An operator's hand chain (4 mm wire, 19 mm pitch, 14 mm wide) turns this wheel, which also works the hoist's brake by screwing along its shaft. The datum is the face of the friction disc that it clamps, 56 mm outside and 30 mm inside. The shaft has a two-start, left-hand square thread of 6 mm lead, 11.9 mm outside and 9.5 mm at the root. A 29.7 mm hub ends 0.5 mm short of the datum, and worn linings let the wheel move 1.5 mm toward it. A fixed cover with a 60 mm hole ends 3 mm beyond the datum, and another starts at 34.5 mm. Chain rollers come within 55 mm of the axis. A steel arm on the shaft, 10 mm wide and 29 mm long, lies 17.7 to 22.7 mm out and must stop the wheel after 40 degrees of unscrewing. The pull is up to 350 N. 2,000 a year.

Eight pockets fit inside the rollers, with the rim at 52 mm radius, and take 304 mm of chain a turn. Pockets of this shape are costly to mill, so the wheel is sand cast in iron, with a ring core for the rim. The bore, thread and clamping face are machined.

A 56 mm boss passes through the cover and presses on the disc. The rim starts at 5.5 mm, which still clears the cover by 1 mm with worn linings. A recess, 31 mm across and 1 mm deep, lets the boss pass over the hub as they wear.

The web lies near the brake side, so the rim forms a cup with room for the arm. A cast lug, 9 x 10 mm and 11 mm high, stands in it and meets the arm after 40 degrees. The wheel has then moved 0.67 mm, and its 16 mm hub is still 1 mm clear. A 350 N pull puts about 660 N on the lug, or some 35 MPa at its foot.

CAD program (FreeCAD, mm):

```python
"""Hand wheel."""

import math
import FreeCAD as App
import Part
from FreeCAD import Vector

PLATE_T, SHEET_T = 6, 1.5  # hoist plates and covers
DRIVE_TEETH = (1.5, 8, 0.6, 16.2)
HAND_CHAIN = (4, 19, 14)
HAND_PLAY = 1.4
HAND_POCKETS = 8
RIM_W = 25
HUB_END = 28
HAND_RIM = 5.5
FRAME_Y = 24  # half the room between the plates
FACE_Y = FRAME_Y + PLATE_T
DOME_H = 42
SHEAVE_BORE = 15
DRIVE_SHAFT = [(7.97, 5.7), (DRIVE_TEETH[3], 11.5), (9.8, 13), (SHEAVE_BORE - 0.07, 70.1), (14, 9.4), (9.4, 8), (11.9, 17.5), (9.3, 4.8), (6.2, 1.9), (8, 9)]
SUPPORT_Y = -FACE_Y - DOME_H + SHEET_T + PLATE_T  # inner face of the gear support
BRAKE_Y = 30.8
BRAKE_D = 56
LINING_T = 2.5
HUB_D = 30
SCREW_LEAD, SCREW_STARTS, SCREW_GROOVE, SCREW_ROOT, NUT_BORE, NUT_ROOT = 6, 2, 1.6, 9.5, 9.7, 12.2  # square thread, left-hand
BRAKE_SEAT, WEAR_RECESS = [(BRAKE_D, 6.4), (HUB_D - 0.3, 10.3)], (HUB_D + 1, 1)  # the wheel still clamps when the linings have lost 1.5
RATCHET_T = 5.8
RATCHET_Y = BRAKE_Y + BRAKE_SEAT[0][1] + LINING_T
HAND_Y, HAND_HUB = RATCHET_Y + RATCHET_T + LINING_T, 16
CHECK_ARM = (29, 10)
LUG_R, LUG, RELEASE = 25.5, (9, 10, 11), 40  # the wheel unscrews so far; then its lug meets the arm, with the hub still 1 clear
HAND_WHEEL = (HAND_POCKETS, 52, HAND_RIM, BRAKE_D, HAND_HUB)

ORIGIN, Z_AXIS = Vector(0, 0, 0), Vector(0, 0, 1)


def at(steps, n=None):
    """Where the nth step of a stepped piece begins."""
    return sum(length for _, length in steps[:n])


def polar(r, angle):
    return r * math.cos(math.radians(angle)), r * math.sin(math.radians(angle))


def seat_radii(chain, pockets):
    """From a pocket wheel's axis to the middle of a flat link, and of an upright one."""
    flat, upright, turn = chain[1] + chain[0], chain[1] - chain[0], math.pi / pockets
    return [(b + a * math.cos(turn)) / (2 * math.sin(turn)) for a, b in ((flat, upright), (upright, flat))]


DRIVE_Y = SUPPORT_Y - PLATE_T + 1
NUT_PHASE = DRIVE_Y - HAND_Y + at(DRIVE_SHAFT, 6) + SCREW_LEAD / SCREW_STARTS / 2  # the wheel's grooves lie on the shaft's ridges


def rounded(points, radius, corners):
    """A closed outline through the points, with an arc at each of the numbered corners."""
    turns = []
    for i, p in enumerate(points):
        if i not in corners:
            turns.append((p,))
            continue
        a = (points[i - 1] - p).normalize()
        b = (points[(i + 1) % len(points)] - p).normalize()
        half = a.getAngle(b) / 2
        reach = radius / math.tan(half)
        middle = p + (a + b).normalize() * (radius / math.sin(half) - radius)
        turns.append((p + a * reach, middle, p + b * reach))

    edges = []
    for i, turn in enumerate(turns):
        edges.append(Part.makeLine(turns[i - 1][-1], turn[0]))
        if len(turn) == 3:
            edges.append(Part.Arc(*turn).toShape())
    return Part.Wire(edges)


def turned(points, radius, corners):
    """A solid of revolution about z, from the (r, z) points of its section."""
    section = rounded([Vector(x, 0, z) for x, z in points], radius, corners)
    return Part.Face(section).revolve(ORIGIN, Z_AXIS, 360)


def slot(x, length, breadth):
    """A slot's outline across the x axis, its length along y."""
    a, b = (length - breadth) / 2, breadth / 2
    return Part.Wire([
        Part.makeLine(Vector(x, -a, -b), Vector(x, a, -b)),
        Part.Arc(Vector(x, a, -b), Vector(x, a + b, 0), Vector(x, a, b)).toShape(),
        Part.makeLine(Vector(x, a, b), Vector(x, -a, b)),
        Part.Arc(Vector(x, -a, b), Vector(x, -a - b, 0), Vector(x, -a, -b)).toShape(),
    ])


def chain_room(chain, pockets, r, z, play):
    """The groove for a chain's upright links and the pockets for its flat ones, in a wheel of radius r.

    A pocket's seat has the shape of the link; above it, each flank follows the link's swing about the next one."""
    wire, pitch, width = chain
    flat, upright = seat_radii(chain, pockets)
    root, half, turn = upright - width / 2 - 0.6, max(wire / 2 + 0.6, 3), 180 / pockets
    pivot = Vector(flat, (pitch + wire) / 2, 0) + Vector(*polar(pitch - wire, 90 + turn)) - Vector(*polar(wire / 5, turn))  # set low, so that the flank falls away

    length, breadth, depth = pitch + 2 * wire + play - 0.4, width + play - 0.4, r - flat + wire
    flare = 2 * depth * math.tan(math.radians(4))
    bottom = flat - wire / 2 - 0.05
    seat = Part.makeLoft([slot(bottom, length, breadth), slot(bottom + depth, length + flare, breadth + flare)], True, True)
    seat = seat.makeFillet(wire / 2, [e for e in seat.Edges if e.CenterOfMass.x < bottom + 0.1])

    centre = pivot + Vector(*polar(pitch - 1.5 * wire + width / 2, turn - 90))
    link = Part.makeCircle((width + play) / 2, centre, Vector(*polar(1, turn)))
    swing = Part.Face(Part.Wire([link])).revolve(pivot, Z_AXIS, 1.5 * turn)
    pocket = seat.fuse(swing).fuse(swing.mirror(ORIGIN, Vector(0, 1, 0))).translated(Vector(0, 0, z))

    points = [(root, z - half + 0.3), (flat, z - half), (r + 1, z - half - 1.5), (r + 1, z + half + 1.5), (flat, z + half), (root, z + half - 0.3)]
    room = turned(points, 2, (0, 5))
    for i in range(pockets):
        room = room.fuse(pocket.rotated(ORIGIN, Z_AXIS, 360 * i / pockets))
    return room


def wheel_blank(pockets, r, rim, boss, hub):
    """A cast wheel: a boss of that diameter from z = 0, a web, and a rim."""
    mid, inner = rim + RIM_W / 2, seat_radii(HAND_CHAIN, pockets)[1] - HAND_CHAIN[2] / 2 - 6
    points = [
        (0, 0), (boss / 2, 0), (boss / 2 + 0.2, rim),
        (r - 0.5, rim), (r, mid), (r - 0.5, rim + RIM_W), (inner + 4, rim + RIM_W),
        (inner, hub - 4), (HUB_END / 2 + 1, hub - 4), (HUB_END / 2, hub), (0, hub),
    ]
    return turned(points, 3, (2, 7, 8))


def chain_wheel(pockets, r, rim, boss, hub):
    return wheel_blank(pockets, r, rim, boss, hub).cut(chain_room(HAND_CHAIN, pockets, r, rim + RIM_W / 2, HAND_PLAY))


def screw_grooves(inner, outer, z, length):
    """The brake screw's grooves, turn by turn; one crosses +x at z."""
    path = Part.Wire(Part.makeHelix(SCREW_LEAD, SCREW_LEAD, inner / 2, 0, True).Edges)
    a, b, h = inner / 2, outer / 2, SCREW_GROOVE / 2
    profile = Part.makePolygon([Vector(a, 0, -h), Vector(b, 0, -h), Vector(b, 0, h), Vector(a, 0, h), Vector(a, 0, -h)])
    turn = path.makePipeShell([profile], True, True)
    return [
        turn.rotated(ORIGIN, Z_AXIS, 360 * start / SCREW_STARTS).translated(Vector(0, 0, z + SCREW_LEAD * k))
        for start in range(SCREW_STARTS)
        for k in range(-1, math.ceil(length / SCREW_LEAD))
    ]


def lug_outline(inset, z):
    x, y = LUG[0] / 2 - inset, LUG[1] / 2 - inset
    return rounded([Vector(-x, -y, z), Vector(x, -y, z), Vector(x, y, z), Vector(-x, y, z)], 2 - inset, range(4))


def wheel_lug():
    """With its foot, which lies in the web; its flank, with 1.5 degrees of draft, meets the steel arm on the shaft."""
    foot = Part.makeBox(LUG[0] + 5, LUG[1] + 5, 1, Vector(-(LUG[0] + 5) / 2, -(LUG[1] + 5) / 2, -1))
    draft = LUG[2] * math.tan(math.radians(1.5))
    lug = foot.fuse(Part.makeLoft([lug_outline(0, 0), lug_outline(draft, LUG[2])], True, True))
    corner = []
    for edge in lug.Edges:
        c = edge.CenterOfMass
        if abs(c.x) < LUG[0] / 2 + 1 and abs(c.y) < LUG[1] / 2 + 1 and abs(c.z) < 0.1:
            corner.append(edge)
    lug = lug.makeFillet(2, corner)
    return lug.translated(Vector(LUG_R, (CHECK_ARM[1] + LUG[1]) / 2 - 0.15, HAND_HUB - 4)).rotated(ORIGIN, Z_AXIS, RELEASE)


wheel = chain_wheel(*HAND_WHEEL).fuse(wheel_lug()).removeSplitter()
wheel = wheel.cut(Part.makeCylinder(NUT_BORE / 2, 4 * HAND_HUB, Vector(0, 0, -2 * HAND_HUB)))
wheel = wheel.cut(Part.makeCylinder(WEAR_RECESS[0] / 2, 2 * WEAR_RECESS[1], Vector(0, 0, -WEAR_RECESS[1])))
for groove in screw_grooves(SCREW_ROOT - 0.3, NUT_ROOT, NUT_PHASE - SCREW_LEAD / SCREW_STARTS, HAND_HUB + 2):
    wheel = wheel.cut(groove)

result = wheel
Part.show(result)
```
